An underwater crawler needs a dry pot for its forward camera, good for 100 m depth (1.0 MPa). Distances run back from the pot's front face.

- Window: acrylic, 74 mm diameter, 10 mm thick, sealed round its edge by an O-ring of 3.53 mm cord.
- Front ring: 108 mm diameter, six M4 screws on a 93 mm circle. A collar on its back, 74.8 to 79.3 mm diameter and 2.5 mm long, reaches in and pushes the O-ring home.
- Camera: a 66.7 mm flange, 6 mm thick, behind the window. Its 54 mm body reaches 60 mm further back. It must be plugged in outside the pot, so leave room for a turn of spare wire.
- Connector at the rear: 1/2-20 UNF thread, 14 mm long, sealing on its face. A zinc anode with an M4 screw goes beside it.
- Two saddles cradle a 100 mm cylinder, from 16 to 52 mm and from 84 to 120 mm.

We need twelve a year.

All the mating parts are round, so the pot is turned from one 6061-T6 bar, with no joints but those of the window and the connector. It is then tapped in a jig and hard-anodised, with the anode's thread plugged: the oxide insulates, and the zinc protects the pot only if its screw meets bare metal.

The front steps down to suit what goes in. A 20 degree cone leads the O-ring into a 79.6 mm bore, where 2.8 mm of room squeezes the 3.53 mm cord by a fifth. Then come a 74.4 mm seat for the window, a 67 mm one for the camera's flange, and a 62 mm bore.

The pot is 160 mm long, which leaves about 70 mm behind the camera for the connector's tail and the wire. The end wall is 12 mm thick, so the connector has a full thread and the anode a blind one.

The 108 mm flange is 14 mm thick and ends 2 mm ahead of the first saddle. The saddles fix the outside at 100 mm. The 19 mm wall that results is far more than the pressure needs, and costs some weight.

The part in build123d (millimetres):

```python
"""Camera housing. Its front face is at z = 0 and z points forward, so the brief's distances are negative here."""

import math
from functools import cache
from build123d import *

GROOVE_W = 4.7
GROOVE_H = 2.8
PORT_D = 12.7
ANODE_THREAD = 7.5
PANE_T = 10
PORT_FLANGE_T = 14
END_WALL = 12
GLAND_LEAD, GLAND_ANGLE = 2.5, 20  # the cone that leads a window's O-ring into its bore
CAMERA_BEZEL_SCREWS = 6
CAMERA_D = 108
CAMERA_BODY_D = 100
CAMERA_L = 160
CAMERA_PANE = 74
CAMERA_SCREW_R = 46.5
DOWN = (Align.CENTER, Align.CENTER, Align.MAX)
COARSE = {3: 0.5, 4: 0.7, 5: 0.8, 6: 1, 8: 1.25, 10: 1.5, 12: 1.75}


def ring(radius, count, start=0):
    return [(radius * math.cos(a), radius * math.sin(a)) for a in (math.radians(start + 360 * k / count) for k in range(count))]


def on_top(points, z):
    return [Pos(x, y, z) for x, y in points]


def from_below(points, z):
    return [Pos(x, y, z) * Rot(180, 0, 0) for x, y in points]


def outline(points, plane=Plane.XY):
    """A sketch through corners (x, y), or (x, y, radius) where they are rounded."""
    flat = [p[:2] for p in points]
    clockwise = sum(a[0] * b[1] - a[1] * b[0] for a, b in zip(flat, flat[1:] + flat[:1])) < 0
    with BuildSketch(plane) as sketch:
        Polygon(*(flat[::-1] if clockwise else flat), align=None)
        for x, y, radius in (p for p in points if len(p) == 3):
            fillet(sketch.vertices().sort_by_distance((x, y, 0))[0], radius)
    return sketch.sketch


def section(*points):
    """The half section of a round piece through (diameter, z)."""
    return outline([(p[0] / 2, *p[1:]) for p in points], Plane.XZ)


def drill(places, d, depth):
    with Locations(*places):
        Cylinder(d / 2, depth, align=DOWN, mode=Mode.SUBTRACT)


def tap(places, d, depth):
    """Blind threads, drilled two pitches deeper."""
    drill(places, d, depth)
    drill(places, round(d - COARSE[d] + 0.01, 1), depth + 2 * COARSE[d])


def port_housing(d, body_d, length, pane, screw_r, screws):
    """A pot with a lead-in cone, and steps for the O-ring, the pane and the module behind it."""
    bore, floor = pane + 2 * GROOVE_H, -GLAND_LEAD - GROOVE_W
    mouth = bore + 2 * GLAND_LEAD * math.tan(math.radians(GLAND_ANGLE))
    with BuildPart() as pot:
        revolve(section((0, -length), (body_d - 4, -length), (body_d, 2 - length), (body_d, -PORT_FLANGE_T), (d, -PORT_FLANGE_T), (d, -0.5), (d - 1, 0), (mouth, 0), (bore, -GLAND_LEAD), (bore, floor),
                        (pane + 0.4, floor), (pane + 0.4, -PANE_T - 0.2), (pane - 7, -PANE_T - 0.2), (pane - 7, -PANE_T - 6.4), (pane - 12, -PANE_T - 6.4), (pane - 12, END_WALL - length),
                        (0, END_WALL - length)), Axis.Z)
        tap(on_top(ring(screw_r, screws, 90), 0), 4, 9)
        drill(from_below([(0, 0)], -length), PORT_D, END_WALL)
    return pot.part


CAMERA_ANODE = (0, 33)


@cache
def make_camera_housing():
    with BuildPart() as housing:
        add(port_housing(CAMERA_D, CAMERA_BODY_D, CAMERA_L, CAMERA_PANE, CAMERA_SCREW_R, CAMERA_BEZEL_SCREWS))
        tap(from_below([CAMERA_ANODE], -CAMERA_L), 4, ANODE_THREAD)
    return housing.part


result = make_camera_housing()
```
